In a robot's jack, one central nut pushes up four guide posts. The part wanted links them. Heights count from the nut's flange, on which it rests; x and y from the screw.

The nut has a body of 32 passing up through the part, and four M5 threads in its flange at x, y ±16. The posts stand at x ±88, y ±125, each with a spigot of 16, 11 long, and an M8 thread in its end. Their seats must lie in one plane.

It travels 60. With the jack down, the posts' guides, 40 across, end 72 above the flange and must act as the upper stop. In the middle a cable tray hangs 100 above the flange.

A motor of 57 diameter stands at x 72, y 0, beside the whole travel.

Total lift is 4.4 kN. With the load off centre one post can carry 1.8 kN.

Quantity: 300 a year. Indoor air.

The motor rules out a full plate, so the yoke is an X: a hub of 76 and four arms 44 wide, laser-cut from 20 mm S355. The hub passes the motor with 5.5 to spare and the arms with about 8. Radii of 8 ease the four corners where the hub's circle meets the arms, two on the motor's side and two opposite, and the two on the y axis, where neighbouring arms meet. A load off to one side bends the plate right across these two: 3.6 kN at 88 give 317 N m. Left sharp, at y ±38.2, they would bear it on 44 x 20² / 6 = 2,933 mm³, or 108 MPa before the notch raises it. The radius fills them out to y ±44.1, which makes it 55.8 x 20² / 6 = 3,720 mm³ and 85 MPa, and a round notch raises that far less than a sharp one.

It bends most across the hub, beside the nut's hole, when the load is off centre: two posts' 3.6 kN at 125 give 450 N m on 43.6 x 20² / 6 = 2,907 mm³, or 155 MPa. The thickness is there for stiffness, since a bent arm tilts its post in the guide.

A laser-cut plate isn't flat enough for four posts, so the ends are milled to one plane, 12 above the flange. That is also what the stop asks: 72 less 60 of travel. At the full 20 the stroke would lose 8. The spigots of 11 stay just inside the 12.

The middle keeps its 20, and with screw heads of 5 still clears the tray by 15 when up. The nut's hole is 32.4. Zinc protects it.

The part in CadQuery (millimetres):

```python
"""Yoke."""

import math
import cadquery as cq

POST_X = 88
POST_Y = 125
POST_SPIGOT_D = 16
POSTS = [(s * POST_X, t * POST_Y) for s in (-1, 1) for t in (-1, 1)]
NUT_D = 32
NUT_SCREWS = [(s * 16, t * 16) for s in (-1, 1) for t in (-1, 1)]
YOKE_T = 20
YOKE_ARM = 44
YOKE_HUB_D = 76
YOKE_ROOT_R = 8
YOKE_END_T, YOKE_END_Y = 12, 100  # its ends are milled to one plane for the posts
CLEAR = {3: 3.4, 4: 4.5, 5: 5.5, 6: 6.6, 8: 9}


def is_root(edge):
    c = edge.Center()
    return abs(math.hypot(c.x, c.y) - YOKE_HUB_D / 2) < 0.5 and abs(c.y) > 1


yoke = cq.Workplane("XY").circle(YOKE_HUB_D / 2).extrude(YOKE_T)
for s in (-1, 1):
    arm = (
        cq.Workplane("XY")
        .slot2D(
            2 * math.hypot(POST_X, POST_Y) + YOKE_ARM,
            YOKE_ARM,
            math.degrees(math.atan2(POST_Y, s * POST_X)),
        )
        .extrude(YOKE_T)
    )
    yoke = yoke.union(arm)
yoke = yoke.edges("|Z").filter(is_root).fillet(YOKE_ROOT_R)  # the two corners on the y axis lie 0.2 outside the hub's circle

ends = (
    cq.Workplane("XY", origin=(0, 0, YOKE_END_T))
    .pushPoints([(0, s * (YOKE_END_Y + YOKE_ARM)) for s in (-1, 1)])
    .box(2 * (POST_X + YOKE_ARM), 2 * YOKE_ARM, YOKE_T, centered=(True, True, False))
)
yoke = yoke.cut(ends)

for d, spots in ((NUT_D + 0.4, [(0, 0)]), (POST_SPIGOT_D, POSTS), (CLEAR[5], NUT_SCREWS)):
    yoke = yoke.faces(">Z").workplane(origin=(0, 0, YOKE_T)).pushPoints(spots).hole(d)

result = yoke
```
